Customers bolt their grippers to this flange at the end of a robot arm, so its outer face is a standard one. Datum is the output face of the last reducer; distances run toward the tool.

The tool seats at 20 mm. It has a 165 H7 recess, 7 deep, twelve M12 screws on a 236 mm circle at 22.5° steps, none at 45°, 135°, 225° and 315°, and a hole at 45° on the same circle for a 10 mm dowel, which is pressed 14 mm into the flange and stands out by 21.

The reducer's carrier is 140 mm across, with twelve M12 threads on a 110 mm circle. Its standing case, 190 mm across, begins at −12 mm. A mark on the flange's rim, at 0°, must stand in line with one on the wrist's housing when the axis is at its zero. A pressed disc, 150.06 mm across, will cover the screws, flush with the pilot's top; the pilot must still hold h7 afterwards.

Load: 500 kg centred 100 mm beyond the tool face, and 2 kN m of twist at peak. 150 a year, in dust.

The flange is round and must run true, so it is turned from C45 on both sides, and the pilot is ground. It is 270 mm across, which leaves 11 mm outside the tool's threads.

The rim reaches back to −11 mm, 1 mm short of the standing case. That makes it 31 mm thick, all of it thread for the tool's M12 screws. Its 140 mm recess centres the flange on the carrier.

The floor under the reducer's screws is 9 mm thick. Twelve M12 at about 54 kN hold 12 × 54 × 0.15 × 0.055 = 5.3 kN m, against 2.

The pilot is 164.98 mm and 6 high, with a wall of only 7.5 mm, so a disc pressed in at its mouth would swell it. The 150 mm bore therefore grips only its lowest 7 mm, below the tool face, and opens above as a slight cone.

Two dowel holes are reamed, at 45° and 225°.

The part in build123d (millimetres):

```python
"""Tool flange. The pilot that centres the tool is turned on it."""

import math
from typing import NamedTuple
from build123d import *

LEAD_IN = 0.5  # chamfer on turned ends
PITCH = {3: 0.5, 4: 0.7, 5: 0.8, 6: 1, 8: 1.25, 10: 1.5, 12: 1.75, 16: 2, 20: 2.5, 24: 3}
TAP_DRILL = {3: 2.5, 4: 3.3, 5: 4.2, 6: 5, 8: 6.8, 10: 8.5, 12: 10.2, 16: 14, 20: 17.5, 24: 21}
CLEARANCE = {3: 3.4, 4: 4.5, 5: 5.5, 6: 6.6, 8: 9, 10: 11, 12: 13.5, 16: 17.5, 20: 22}
DOWN_FROM = (Align.CENTER, Align.CENTER, Align.MAX)


def polar(radius, angle):
    return radius * math.cos(math.radians(angle)), radius * math.sin(math.radians(angle))


def ring(radius, count, start=0):
    return [polar(radius, start + 360 * k / count) for k in range(count)]


def seat(at, out, x_dir):
    """A frame on a face: z points out of the metal."""
    return Location(Plane(at, x_dir=x_dir, z_dir=out))


def flank(side, x, y=0, z=0):
    """A frame on the side of the piece toward +x or -x, its y up."""
    return seat((side * x, y, z), (side, 0, 0), (0, side, 0))


class Holes(NamedTuple):
    """Like holes, each from its frame into the metal. kind: plain (through), blind, reamed, tapped (blind), tapped through or tapped fine (through)."""
    places: list
    d: float
    depth: float
    kind: str = "plain"


def holes(seats, spots, d, depth, kind="plain"):
    return Holes([place * Pos(*spot) for place in seats for spot in spots], d, depth, kind)


class Bolts(NamedTuple):
    """A pattern of screws on a joint face: the clamped piece lies above it, the thread below."""
    spots: list
    size: int
    length: int
    grip: float

    def heads(self, *seats):
        return [place * Pos(*spot, self.grip) for place in seats or [Pos()] for spot in self.spots]

    def clear(self, *seats, depth=None):
        return Holes(self.heads(*seats), CLEARANCE[self.size], depth or self.grip)

    def tapped(self, *seats, through=None):
        depth = math.ceil(self.length - self.grip + 2 * PITCH[self.size])
        return holes(seats or [Pos()], self.spots, self.size, through or depth, "tapped through" if through else "tapped")


def zero_mark(place):
    """Each axis has two of these, which stand in line at its zero; that tells the encoder's turn, and its count does the rest"""
    return Holes([place], 4, 3, "blind")


FLANGE_X = 250


class Reducer(NamedTuple):
    """A cycloidal unit; its lengths run from its output face away from the tool, against the flange's z."""
    carrier: float
    length: float
    bore: float
    pilot: float
    case: list  # diameters, each with where it ends
    case_from: float
    case_bolts: Bolts
    out_bolts: Bolts
    ratio: float  # with the case held; one less with the output held


TWIST_REDUCER = Reducer(140, 60, 40, 0, [(190, 48), (150, 60)], 12, Bolts(ring(85, 14), 8, 40, 27), Bolts(ring(55, 12), 12, 25, 9), 101)
TWIST_X = 230
FLANGE_D, FLANGE_BACK = 270, 219
PILOT_D, PILOT_RISE, PILOT_BORE = 165 - 0.02, 6, 150  # h7, for a tool's 165 H7 recess
PILOT_GRIP, PILOT_RELIEF = 7, 0.5  # the bore grips the disc over its lowest 7 mm and opens as a cone above, so that the press fit can't swell the pilot
TOOL_CIRCLE = 236
TOOL_THREAD = 12
TOOL_DOWEL = 10
DOWEL_SUNK = 14
TOOL_HOLES = [polar(TOOL_CIRCLE / 2, 22.5 * k) for k in range(16) if k % 4 != 2]
TOOL_DOWELS = ring(TOOL_CIRCLE / 2, 2, 45)


def stepped(start, outside, inside=(), lead_in=LEAD_IN, cones=()):
    """The profile of a turned piece: diameters, each with the z where it ends, and a lead-in on every corner.
    cones gives a corner, by its diameter and z, a longer one: across, along."""
    def side(steps):
        starts = [start] + [z for _, z in steps]
        return [(d / 2, z) for (d, end), begin in zip(steps, starts) for z in (begin, end)]

    points = [Vector(*p) for p in side(outside) + side(inside or [(0, outside[-1][1])])[::-1]]
    profile = []
    for before, p, after in zip(points[-1:] + points, points, points[1:] + points[:1]):
        into, onward = p - before, after - p
        cone = dict(cones).get((2 * p.X, p.Y))
        if cone or p.X > 0 and into.cross(onward).Z > 0 and min(into.length, onward.length) > 2 * lead_in > 0:
            across, along = cone or (lead_in, lead_in)
            profile += [p + leg.normalized() * (along if leg.Y else across) for leg in (-into, onward)]
        else:
            profile.append(p)
    return [(p.X, p.Y) for p in profile]


def bore(places, d, depth):
    with Locations(*places):
        Cylinder(d / 2, depth, align=DOWN_FROM, mode=Mode.SUBTRACT)


def drill(*patterns):
    for pattern in patterns:
        if pattern.kind == "tapped":
            bore(pattern.places, TAP_DRILL[pattern.d], pattern.depth + 2 * PITCH[pattern.d])
        bore(pattern.places, pattern.d, pattern.depth)


def turned(profile, *patterns):
    with BuildPart() as part:
        with BuildSketch(Plane.XZ):
            Polygon(*profile, align=None)
        revolve(axis=Axis.Z)
        drill(*patterns)
    return part.part


FLANGE_T = FLANGE_X - TWIST_X
FLANGE_FLOOR, PILOT_TOP = TWIST_REDUCER.out_bolts.grip, FLANGE_T + PILOT_RISE
FLANGE_PROFILE = stepped(FLANGE_BACK - TWIST_X, [(FLANGE_D, FLANGE_T), (PILOT_D, PILOT_TOP)],
                         [(TWIST_REDUCER.carrier, 0), (40, FLANGE_FLOOR), (PILOT_BORE, PILOT_TOP)], cones={(PILOT_BORE, PILOT_TOP): (PILOT_RELIEF, PILOT_TOP - FLANGE_FLOOR - PILOT_GRIP)})
FLANGE_HOLES = [
    holes([Pos(0, 0, FLANGE_T)], TOOL_HOLES, TOOL_THREAD, FLANGE_X - FLANGE_BACK, "tapped through"),
    holes([Pos(0, 0, FLANGE_T)], TOOL_DOWELS, TOOL_DOWEL, DOWEL_SUNK, "reamed"),
    TWIST_REDUCER.out_bolts.clear(),
    zero_mark(flank(1, FLANGE_D / 2, 0, FLANGE_BACK - TWIST_X + 5)),
]

result = turned(FLANGE_PROFILE, *FLANGE_HOLES)
```
